We need the moving half of a lift-off hinge for a service door on a floor-standing machine. Two of them, 390 mm apart in height, carry a door of about 5 kg, made of 1.5 mm mild steel sheet and powder-coated. At 300 machines a year that makes 600.

Take the pin's axis and the top face of the fixed half as datum. The pin is 6 mm across and stands 34 mm above that face, which is 11 mm across round the pin. The moving half turns on the pin and rests on the face. With the door shut, the inner face of its sheet is 6 mm outward of the axis, and the door's rear edge is 8 mm behind the axis. A frame post begins 16 mm behind the axis. The door swings 111° and then lifts straight off.

Someone may lean on the open door with 100 N at its free edge, 0.58 m from the axis. With the door's 50 N acting at 0.29 m, that gives (58 + 14.5) N m / 0.39 m = 190 N sideways on each hinge, and up to 150 N down on one. Nothing may show on the door's outside.

The sheet lies 6 mm from the pin's axis, so a 12 mm square bar with a hole through its middle fits exactly: one flat side lies against the door. I saw it from S235, which welds well to the door's mild steel, and a weld on the inside leaves no screw heads outside. With the hole central, the piece has no wrong way up and any side can face the door.

The hole is drilled and reamed to 6.1 mm. That leaves 0.1 mm on the pin, enough to turn and lift off. The eye is powder-coated with the door, and the coating must be kept out of the hole or it would use up that play.

At 36 mm long, the eye covers the pin's 34 mm. The sideways load presses with 190 N / (6 × 34 mm²) = 0.9 MPa, and the thinnest wall is 2.95 mm. Downward, 150 N on the 66 mm² ring round the pin gives 2.3 MPa. Both are low for mild steel.

The square's corners swing at a radius of 8.5 mm, which clears the post by 7.5 mm, so they needn't be rounded.

The model, in CadQuery:

```python
"""Side hinge eye. The origin is on the pin's axis at half the eye's height, 18 mm above the top face of the fixed half."""

import cadquery as cq

PIN_BORE = 6.1
KNUCKLE = 36

result = cq.Workplane("XY").box(12, 12, KNUCKLE).faces(">Z").workplane().hole(PIN_BORE)
```
